Each end of a waterproof servo's aluminium case, 62 × 30 mm with 1.2 mm corners, meets a moulded cover across a gap of 0.8 mm, and this gasket keeps mud and water out of that joint, down to 1 m. The case's face is flat from 0.5 mm in from the outline, where its flutes end, to 1.3 mm in, where the chamfer of a milled register begins. The cover's has a groove 0.6 mm deep, between 0.5 and 1.6 mm in from the outline's straight sides, with corners of 3.3 mm radius outside and 2.2 mm inside; it runs round a plug that enters the register. At one end of the case, a rubber grommet for the lead fills a notch in the case's face, 9 mm wide and 8 mm deep, and the gasket must seal on it too; the grommet is moulded 0.5 mm too high for the notch. Four corner screws close the joint until hard stops meet, the cover may bow 0.2 mm away from the case when wet, and 30,000 gaskets are needed a year, two for each servo.

The stops leave 0.6 + 0.8 = 1.4 mm from groove floor to case. A bead 1.9 mm high is squeezed by 0.5 mm, or 26%. Where the cover bows by 0.2 mm, 0.3 mm is left, or 16%. Over the notch, 8.5 mm of grommet and 1.9 mm of bead share 8 + 1.4 = 9.4 mm, so the two are squeezed by 1 mm between them. I estimate that the bead takes about half of it, much as elsewhere. The likeliest leak is where the bead crosses from metal to grommet, so the first servos should be dipped to 1 m to try it.

Silicone of 40 Shore A keeps the closing force low; I estimate 25 N on each screw. The bead is 0.8 mm wide in a 1.1 mm groove, because squeezed rubber must have somewhere to go. Its edges are rounded by 0.3 mm, so only a rounded edge reaches past the flat of the case's face, by 0.1 mm.

A skirt 0.6 mm thick runs out from the bead to 0.1 mm inside the outline. It fills most of the gap against grit, but at 0.6 mm in 0.8 it isn't squeezed, so it takes no force from the bead. The gasket is compression moulded and parted through this skirt, which keeps the flash line off both sealing faces.

The model, in FreeCAD:

```python
"""Case gasket. Silicone of 40 Shore A, which 25 N on each screw closes. The bead stands in its groove; z = 0 is the middle of the skirt."""

import FreeCAD as App
import Part
from FreeCAD import Vector

LENGTH = 62
WIDTH = 30
CORNER_R = 1.2
GASKET_GAP, SKIRT_T, SKIRT_INSET = 0.8, 0.6, 0.1  # the gasket's skirt is the band that shows in each joint
BEAD_W, BEAD_H, BEAD_INSET = 0.8, 1.9, 1  # the gasket's sealing bead
BEAD_GROOVE_H = 0.6
BEAD_SQUEEZE = BEAD_H - BEAD_GROOVE_H - GASKET_GAP  # 26% when the plugs bottom in the case; 16% where a wet bottom cover bows most
CASE_RIM = 1.5  # left round the milled registers
REGISTER_R = 2.2
PLUG_PLAY = 0.1  # a side
PLUG_INSET = CASE_RIM + PLUG_PLAY
SMALL_R = 0.3


def level_edges(shape):
    """The edges round the top and bottom of an upright prism."""
    return [e for e in shape.Edges if e.BoundBox.ZLength < 1e-3]


def outline(z, inset=0.0, radius=CORNER_R):
    """The servo's plan at height z, drawn in by inset all round."""
    x = LENGTH / 2 - inset - radius
    y = WIDTH / 2 - inset - radius
    corners = [
        Part.makeCircle(radius, Vector(cx, cy, z), Vector(0, 0, 1), start, start + 90)
        for cx, cy, start in ((x, y, 0), (-x, y, 90), (-x, -y, 180), (x, -y, 270))
    ]
    edges = []
    for corner, following in zip(corners, corners[1:] + corners[:1]):
        side = Part.makeLine(corner.Vertexes[-1].Point, following.Vertexes[0].Point)
        edges += [corner, side]
    return Part.Face(Part.Wire(edges))


middle = REGISTER_R + PLUG_INSET - BEAD_INSET
foot = (GASKET_GAP + BEAD_SQUEEZE) / 2 - BEAD_H

skirt = outline(-SKIRT_T / 2, SKIRT_INSET).extrude(Vector(0, 0, SKIRT_T))
skirt = skirt.makeFillet(0.25, level_edges(skirt))
skirt = skirt.cut(outline(-SKIRT_T / 2, BEAD_INSET, middle).extrude(Vector(0, 0, SKIRT_T)))

gasket = outline(foot, BEAD_INSET - BEAD_W / 2, middle + BEAD_W / 2).extrude(Vector(0, 0, BEAD_H))
gasket = gasket.cut(outline(foot, BEAD_INSET + BEAD_W / 2, middle - BEAD_W / 2).extrude(Vector(0, 0, BEAD_H)))
gasket = gasket.makeFillet(SMALL_R, level_edges(gasket))
gasket = gasket.fuse(skirt).removeSplitter()

result = gasket
Part.show(result)
```
